- Keeps dust and draughts out of a robot's cargo box when its door is shut.
- Seat: the flat front lip of the box, 7 mm wide, round an opening 272 mm wide and 355 mm high with 20 mm corners.
- Opposite: the door's flat inner panel, which stops 3.5 mm from the lip and covers it all round.
- The door comes in almost square to the lip. Its motor pushes with 18 N at its rated torque, and must still close the door surely. Over the last 2 mm the door also pushes in the five sprung contacts that feed it.
- Indoors, opened many times a day, near food.
- One per robot, 2,000 a year.

The motor's 18 N sets the choice: a firm rubber profile round 1.2 m of lip would hold the door open. Soft open-cell foam, 5 mm thick, is squeezed by 1.5 mm in the 3.5 mm gap, or 30%. The strip is 5 mm wide and about 1,240 mm long, so its area is 6,200 mm². At about 1.6 kPa that takes 10 N and leaves the motor 8 N. The five sprung contacts take about 5 N of these, at 1 N each, so only some 3 N are left for friction. The foam's real stiffness is to be tested, and the contacts' force with it.

The width leaves 1 mm of lip on each side, so the foam neither hangs into the opening nor over the outer edge if it is stuck on slightly askew. It is die cut as one closed frame with rounded corners, because butt joints would leak and take longer to lay. It is bonded to the lip.

CAD program (CadQuery, mm):

```python
"""Door seal. It is drawn lying flat: the lip is z = 0, the door is toward +z, and y is the height over the floor."""

import cadquery as cq

LINER = (136, 410, 765, 20)  # the cargo opening
SEAL_T, SEAL_W, SEAL_INSET = 5, 5, 1  # soft open-cell foam: 30% of squeeze take 10 N, half of what the motor gives


def field(sizes, more=0):
    """A rounded rectangle (half width, bottom, top, corner), larger by more all round."""
    half, low, high, corner = sizes
    return (
        cq.Workplane("XY", origin=(0, (low + high) / 2, 0))
        .rect(2 * (half + more), high - low + 2 * more)
        .extrude(SEAL_T)
        .edges("|Z")
        .fillet(max(corner + more, 1))
    )


seal = field(LINER, SEAL_INSET + SEAL_W).cut(field(LINER, SEAL_INSET))

result = seal
```
